The rear tower of an indoor driverless carrier needs one outer shell for its back, sloping upper face and roof. Datum: midline, upright outer face, floor; x to the right, seen from outside.

- Side panels close both edges, outer faces 520 mm apart. The tower's outer profile is upright from z 30 to 750, then leans in 25° to a roof at z 1,040 that ends 296 mm in.
- Service door: 458 × 298 mm, centred at z 562, gap 2 mm.
- Vent cover: 428 × 236 mm, centred 150 mm up the slope; M4 screws at x 0 and ±205, 109 mm above and below centre.
- Scanner bracket: M4 at x ±36, z 118 and 178; its 48 mm shelf passes at z 104–108, a cable at z 127.
- Bumper: M6 at x ±90 and ±200, z 50; 10 mm cable sleeve at z 53.
- 22 mm devices: x 150, z 300; on the roof x 0 and ±172, 195 mm in.
- 60 a year.

Three faces and many openings, 60 times a year, suit a laser-cut and bent sheet: every hole is cut in the flat and no die is needed. I use 1.5 mm DC01, which bends and welds easily.

One blank makes back, slope and roof. Separate panels would add two 520 mm seams to weld and grind. The knee is rolled to 60 mm inside radius and the shoulder to 40 mm.

The door opening is 462 × 302 mm, which leaves 29 mm of sheet at each side. The vent opening is 392 × 200 mm, so the cover laps it by 18 mm all round. It starts 50 mm up the slope, clear of the knee's bend.

A 1.5 mm sheet holds only two turns of M4, so the six cover holes are 5.4 mm, for clinch nuts. Bracket and bumper screws pass through clearance holes. A 50 × 32 mm window lets the scanner's shelf and cable through together.

CAD program (CadQuery, mm):

```python
"""Rear skin."""

import math
import cadquery as cq

CLINCH_HOLE = {3: 4.2, 4: 5.4}
WIDTH, ROOF = 520, 1040
LENGTH, BAY = 1020, 420
SKIN = 1.5
HEM = 30  # ground clearance
KNEE, LEAN = 750, 25
KNEE_R, SHOULDER_R = 60, 40
SIDE, END, WALL = WIDTH / 2, LENGTH / 2, BAY / 2
SHELL_SEAM = 2.5  # between a shell and its bay wall
SHELL_DEPTH = END - WALL - SKIN - SHELL_SEAM
BEACON_X, BEACON_Y = 172, 315
PANEL_HOLE = 22.3  # IEC 60947-5-1, 22 mm control devices
CHARGE_SOCKET = (150, 300)
HATCH_OPENING, HATCH_SCREWS = (388, 196), [(x, y) for x in (-205, 0, 205) for y in (-109, 109)]  # in the rear slope
GAP = 2
SERVICE_DOOR = (458, 298)
SERVICE_Z = 562
CONTROL_UP = 150
SCANNER = 54
SCANNER_Z = 108
SCANNER_SCREWS = (72, 60)
SCANNER_SCREW_Z = 148
CARRIER_Z = 50
CARRIER_SCREWS = (-200, -90, 90, 200)
EDGE_CABLE_UP, EDGE_SLEEVE = 3, (10, 88)
CLEARANCE = {3: 3.4, 4: 4.5, 5: 5.5, 6: 6.6, 8: 9}


def grid(pitch, centre=(0, 0)):
    return [(centre[0] + i * pitch[0] / 2, centre[1] + j * pitch[1] / 2) for i in (-1, 1) for j in (-1, 1)]


def rounded_rect(w, h, r):
    return cq.Sketch().rect(w, h).vertices().fillet(r)


def filled(inset):
    """The solid block under the skin line, with its faces moved in by inset."""
    lean = math.radians(LEAN)
    top = ROOF - inset
    shoulder = (ROOF - KNEE) * math.tan(lean) + inset * math.tan((math.pi / 2 - lean) / 2)
    knee = KNEE - inset * math.tan(lean / 2)
    return (
        cq.Workplane("YZ")
        .polyline([(SHELL_DEPTH, top), (shoulder, top), (inset, knee), (inset, HEM), (SHELL_DEPTH, HEM)])
        .close()
        .extrude(SIDE, both=True)
        .edges(cq.selectors.NearestToPointSelector((0, shoulder, top)))
        .fillet(SHOULDER_R + SKIN - inset)
        .edges(cq.selectors.NearestToPointSelector((0, inset, knee)))
        .fillet(KNEE_R + SKIN - inset)
    )


FACE = cq.Workplane("XZ")  # the upright face of a skin
SLOPE = cq.Workplane(
    cq.Plane(
        origin=(0, 0, KNEE),
        xDir=(1, 0, 0),
        normal=(0, -math.cos(math.radians(LEAN)), math.sin(math.radians(LEAN))),
    )
)
ROOF_FITTINGS = [(x, END - BEACON_Y) for x in (-BEACON_X, 0, BEACON_X)]

skin = filled(0).cut(filled(SKIN))

# service door and hatch
skin = (
    skin.copyWorkplane(FACE)
    .pushPoints([(0, SERVICE_Z)])
    .placeSketch(rounded_rect(SERVICE_DOOR[0] + 2 * GAP, SERVICE_DOOR[1] + 2 * GAP, 1))
    .cutBlind(-SKIN)
)
skin = (
    skin.copyWorkplane(SLOPE)
    .pushPoints([(0, CONTROL_UP)])
    .placeSketch(rounded_rect(HATCH_OPENING[0] + 2 * GAP, HATCH_OPENING[1] + 2 * GAP, 1))
    .cutBlind(-SKIN)
)

# scanner window, then the round holes in the upright face
skin = (
    skin.copyWorkplane(FACE)
    .pushPoints([(0, SCANNER_Z + 11)])
    .placeSketch(rounded_rect(SCANNER - 4, 32, 2))
    .cutBlind(-SKIN)
)
skin = (
    skin.copyWorkplane(FACE)
    .pushPoints(grid(SCANNER_SCREWS, (0, SCANNER_SCREW_Z)))
    .circle(CLEARANCE[4] / 2)
    .pushPoints([(x, CARRIER_Z) for x in CARRIER_SCREWS])
    .circle(CLEARANCE[6] / 2)
    .pushPoints([(0, CARRIER_Z + EDGE_CABLE_UP)])
    .circle(EDGE_SLEEVE[0] / 2 + 1)
    .pushPoints([CHARGE_SOCKET])
    .circle(PANEL_HOLE / 2)
    .cutBlind(-SKIN)
)

# hatch screws
skin = (
    skin.copyWorkplane(SLOPE)
    .pushPoints([(x, CONTROL_UP + y) for x, y in HATCH_SCREWS])
    .circle(CLINCH_HOLE[4] / 2)
    .cutBlind(-SKIN)
)

# roof fittings
skin = (
    skin.copyWorkplane(cq.Workplane("XY", origin=(0, 0, ROOF)))
    .pushPoints(ROOF_FITTINGS)
    .circle(PANEL_HOLE / 2)
    .cutBlind(-SKIN)
)

result = skin
```
